In a spray robot's wrist this part carries up to 84 N m, both ways at 90 rpm, from a spur wheel to a bevel gear, while the gun's hoses pass through it. Distances run back from the point where the two gear axes cross at 60°: the mating straight bevel has 23 teeth of module 3, 8 mm wide; seals for a Ø36 bore run at 25 and 100 mm; bearings of 50 × 66 × 8 mm lie at 33 to 41 and 96 to 104 mm, with a spacer, Ø50.1 inside and Ø55 outside, between their inner rings; and the wheel's Ø50.03 pilot runs from 104 mm to its floor at 116, with eight 3.4 mm holes and two 3 mm pin holes on a Ø43 circle. Round it, another gear's sleeve has a Ø61 bore between the bearings and ends at 29.5 mm; all gears run in grease, and 300 sets are built a year.

One piece joins both ends, so no further joint has to carry the torque. Its 23 bevel teeth give 1 : 1. At a mean radius of 31 mm they take 2.7 kN, about 290 MPa at the root, so the steel is 16MnCr5, case-hardened.

The bore is ground to Ø36 as the track for both seals. The outside is ground to Ø50.01 for the bearings, with a shoulder at 33 mm. Between the seats it drops to Ø49.5, so the front bearing, once pressed over the rear seat, slips along to its own.

The rear end stops at 115.7 mm, 0.3 mm short of the wheel's floor, so that the wheel clamps the bearings. Eight M3 threads and two reamed pin holes sit in the middle of the 7 mm wall. The threads are left unhardened. The blank is turned, and its bevel teeth are milled.

The part in CadQuery (millimetres):

```python
"""J6 sleeve. The gear axes cross at the origin, and the distances back from there run along -z."""

import math
import cadquery as cq

WRIST_BEND = 60
RING_GRIP = 0.012
NIP = 0.15  # for each bearing that it clamps, a wheel stays so far off its sleeve's end, which is more than the bearing's width may lack
EDGE = 0.4  # turned edges
PITCH = {3: 0.5}
SEAL_LEAD = (0.55, 1.5)
HOSE_BORE, THIN_W = 36, 8  # thin-section bearings: 8 wide, 8 in section
SPUR_W = 12
WHEEL6_Z = -128
BEVEL_MODULE, BEVEL_ADDENDUM, BEVEL_DEDENDUM, BEVEL_CONE = 3, 2.4, 3, 90 - WRIST_BEND / 2  # stub teeth, 1 : 1
BEVEL_TEETH, BEVEL_WIDTH, BEVEL_R = 23, 8, 37
PRESSURE_ANGLE = 20
BEVEL_BACKLASH = 0.075
BEARING_BORE, REAR_Z, FRONT_Z = 50, -104, -41
SEAT = (BEARING_BORE + RING_GRIP) / 2  # the radius that the inner rings are pressed onto
LEDGE = 2.5
WHEEL6_PCD = 43


def gap_side(module, teeth, r, backlash):
    """A point at radius r on the involute flank of the gap that lies on +x."""
    pitch, pressure = module * teeth / 2, math.radians(PRESSURE_ANGLE)
    roll = math.acos(min(pitch * math.cos(pressure) / r, 1))
    angle = (math.pi * module / 4 + backlash / 2) / pitch - math.tan(pressure) + pressure + math.tan(roll) - roll
    return r * math.cos(angle), r * math.sin(angle)


def on_cone(high=0.0, across=0.0, part=1.0):
    """A point of the heel's section, high above the pitch cone, or the one that part of the way from the apex."""
    cone, r = math.radians(BEVEL_CONE), BEVEL_MODULE * BEVEL_TEETH / 2
    return cq.Vector(r + high * math.cos(cone), across, high * math.sin(cone) - r / math.tan(cone)) * part


BEVEL_TOE = 1 - BEVEL_WIDTH / on_cone().Length


def bevel_flank(high):
    """On the back cone's equivalent spur gear."""
    teeth = BEVEL_TEETH / math.cos(math.radians(BEVEL_CONE))
    x, y = gap_side(BEVEL_MODULE, teeth, BEVEL_MODULE * teeth / 2 + high, BEVEL_BACKLASH)
    return x - BEVEL_MODULE * teeth / 2, y


def bevel_rim():
    """The blank under the teeth: the foot of the inner cone, and the tips at toe and heel."""
    tip = on_cone(BEVEL_ADDENDUM)
    points = (on_cone(-BEVEL_DEDENDUM - 2, part=BEVEL_TOE), tip * BEVEL_TOE, tip * (BEVEL_R / tip.x))
    return [(round(p.x, 1), round(p.z, 1)) for p in points]


def bevel_teeth():
    """The gaps between straight teeth about z, whose cones meet at the origin."""
    flank = [bevel_flank(high) for high in (-BEVEL_DEDENDUM, 0, BEVEL_ADDENDUM + 0.5)]
    ends = []
    for part in (BEVEL_TOE - 0.03, 1.2):
        left, right = ([on_cone(high, side * across, part) for high, across in flank] for side in (1, -1))
        ends.append(
            cq.Wire.assembleEdges(
                [
                    cq.Edge.makeThreePointArc(*left),
                    cq.Edge.makeLine(left[2], right[2]),
                    cq.Edge.makeThreePointArc(*right[::-1]),
                    cq.Edge.makeLine(right[0], left[0]),
                ]
            )
        )
    cutter = cq.Solid.makeLoft(ends, True)
    return cq.Workplane("XY").polarArray(0, 0, 360, BEVEL_TEETH).eachpoint(lambda loc: cutter.moved(loc))


WHEEL_GAP = 2 * NIP  # each wheel clamps two bearings
SLEEVE_END = WHEEL6_Z + SPUR_W + WHEEL_GAP  # the wheel bears on the inner ring, clear of this
DOWEL_DEEP = 8


def inner_sleeve():
    rim = bevel_rim()
    bore, top = HOSE_BORE / 2, rim[0][1]
    shoulder = FRONT_Z + THIN_W
    back = shoulder + 5
    ledge = BEARING_BORE / 2 + LEDGE
    relief = BEARING_BORE / 2 - 0.25
    return [
        (bore, top - SEAL_LEAD[1]),
        (bore + SEAL_LEAD[0], top),
        *rim,
        (BEVEL_R, back + EDGE),
        (BEVEL_R - EDGE, back),
        (ledge, back),
        (ledge, shoulder + EDGE),
        (ledge - EDGE, shoulder),
        (SEAT, shoulder),
        # Between its two seats a sleeve is thinner, so that the front bearing slips along it.
        (SEAT, FRONT_Z - 3),
        (relief, FRONT_Z - 3),
        (relief, REAR_Z + THIN_W + 3),
        (SEAT, REAR_Z + THIN_W + 3),
        (SEAT, SLEEVE_END + EDGE),
        (SEAT - EDGE, SLEEVE_END),
        (bore + SEAL_LEAD[0], SLEEVE_END),
        (bore, SLEEVE_END + SEAL_LEAD[1]),
    ]


rear_face = cq.Workplane(cq.Plane((0, 0, SLEEVE_END), (1, 0, 0), (0, 0, -1)))

sleeve = cq.Workplane("XZ").polyline(inner_sleeve()).close().revolve(360, (0, 0, 0), (0, 1, 0))

# tapped holes for the wheel's screws
sleeve = (
    sleeve.copyWorkplane(rear_face)
    .polarArray(WHEEL6_PCD / 2, 0, 360, 8)
    .cboreHole(3 - PITCH[3], 3, 9, 9 + 3 * PITCH[3])
)

# reamed holes for its dowels
sleeve = (
    sleeve.copyWorkplane(rear_face)
    .polarArray(WHEEL6_PCD / 2, 22.5, 360, 2)
    .cboreHole(3 - 0.2, 3, DOWEL_DEEP, DOWEL_DEEP + 1)
)

result = sleeve.cut(bevel_teeth())
```
